Please design a retaining plate for two places on a robot, 120 a year in all.

First place: a 55 mm pivot pin with a taper roller bearing 30211 on its end, the small end of its inner ring outward. The inner ring's face runs from 55 to 66 mm diameter and stands 0.5 mm proud of the pin, which has an M16 thread, 34 deep. The plate has to press the ring, and the stack behind it, endwise with 30 kN. Under the cap there is room 86 across and 37 deep for plate and screw head together.

Second place: a 50 mm pin, also with an M16 thread, carries a loose lever whose bore opens to 52 at the edge. This pin stands 0.5 mm above the lever. The lever must stay on but swing freely.

Greased at the first place, dusty at the second.

One disc, 62 in diameter and 10 thick with a 17.5 mm hole, serves both pins. At the first it leaves the outer edge of the ring face bare: bearing tables allow about 63 mm against the small end of this ring, because the cage may stand out beside it, and a disc of 68, which would cover the whole face, can press on the cage. At the second the disc overlaps the lever's bore by 4.5 mm all round and leaves the lever its half millimetre of play.

At the bearing the plate bridges a gap, so it bends. The load path runs from the screw head at about 10 mm radius to the ring at about 30. Across a diameter, 30 kN gives 30,000 × 20 / π = 191 N m, or about 258 MPa, under the 305 at which normalised C45 of this size yields. At 8 mm thickness it would be 402, above that yield. With a 16 mm screw head, 10 mm still leaves 11 mm under the cap.

The screw could pull far more than 30 kN and would then dish the plate, so its tightening torque has to be limited.

Turned from bar; there is nothing to mill.

The model, in CadQuery:

```python
"""Wrist end plate."""

import cadquery as cq

WRIST_END_PLATE = (62, 17.5, 10)  # stays clear of the bearing's cage, which allows 63
outside, inside, length = WRIST_END_PLATE
chamfer = 0.5

result = (
    cq.Workplane("XY")
    .circle(outside / 2)
    .circle(inside / 2)
    .extrude(length)
    .edges("%CIRCLE")
    .chamfer(chamfer)
)
```
